The stator core of a small servo motor is a 70 mm stack of identical sheets, for 5,000 motors a year.
- Housing: aluminium bore 74 H7. The stack is shrunk in, and this grip alone carries 9.4 Nm. At 100 °C the bore grows 0.058 mm more than the stack.
- Rotor: 44 mm across, eight poles, up to 5500 rpm.
- Winding: twelve coils, one round each tooth, of 68 turns of 0.5 mm wire, laid by needle over 0.25 mm slot paper.
- End pieces: three pegs 1.6 mm in diameter at radius 34.1 mm, 120 degrees apart, each in line with a tooth.
- Sheets must hold together as a stack before winding, without added fasteners.

At 5500 rpm eight poles give 367 Hz, so the core is split into 0.5 mm electrical steel. The strip carries bonding varnish, which is baked to join the stack. A progressive die suits 700,000 sheets a year. It pierces the peg holes first and uses them as pilots.

The outside is 74.15 mm, ±0.03. Against 74 H7 that is 0.09 to 0.18 mm tight. From 20 to 100 °C the bore gains 74 x 80 x (21.8 - 12) x 10^-6 = 0.058 mm on the stack, so at least 0.03 mm remains when hot: about 2 MPa on the bore, which holds over 100 Nm at a friction of 0.1. The lower limit is 74.12 mm for this reason: at 74.09 mm the loosest pair would keep only 0.002 mm, too little to trust with 9.4 Nm.

The 45 mm bore leaves a 0.5 mm air gap. Teeth are 6 mm wide and the yoke 3.88 mm. Each slot then has about 80 mm². Two coil sides fill 2 x 68 x 0.196 = 27 mm² with copper, a third, which leaves room for paper and needle. The 2.4 mm slot mouth lets the wire in.

The 1.8 mm peg holes sit behind teeth, where the yoke has metal to spare.

The part in CadQuery (millimetres):

```python
"""Stator lamination."""

import cadquery as cq

STATOR_D = 74
STATOR_BORE = 45
SHEET = 0.5
SLOTS = 12
SHRINK_FIT = 0.15  # limits +/-0.03 on the outside diameter, whose grip carries the motor's torque
YOKE_R, TOOTH_W, TIP_R, SLOT_OPENING = 33.2, 6, 24.4, 2.4
PEG_R, PEG_D, PEGS = 34.1, 1.6, 3

yoke = cq.Workplane("XY").circle((STATOR_D + SHRINK_FIT) / 2).circle(YOKE_R).extrude(SHEET)
tips = cq.Workplane("XY").circle(TIP_R).circle(STATOR_BORE / 2).extrude(SHEET)
teeth = (
    cq.Workplane("XY")
    .polarArray((TIP_R + YOKE_R) / 2, 0, 360, SLOTS)
    .rect(YOKE_R - TIP_R + 2, TOOTH_W)
    .extrude(SHEET)
)
slot_openings = (
    cq.Workplane("XY")
    .polarArray(TIP_R - 1, 180 / SLOTS, 360, SLOTS)
    .rect(4, SLOT_OPENING)
    .extrude(SHEET)
)
peg_holes = (
    cq.Workplane("XY")
    .polarArray(PEG_R, 0, 360, PEGS)
    .circle(PEG_D / 2 + 0.1)
    .extrude(SHEET)
)

result = yoke.union(teeth).union(tips).cut(slot_openings).cut(peg_holes)
```
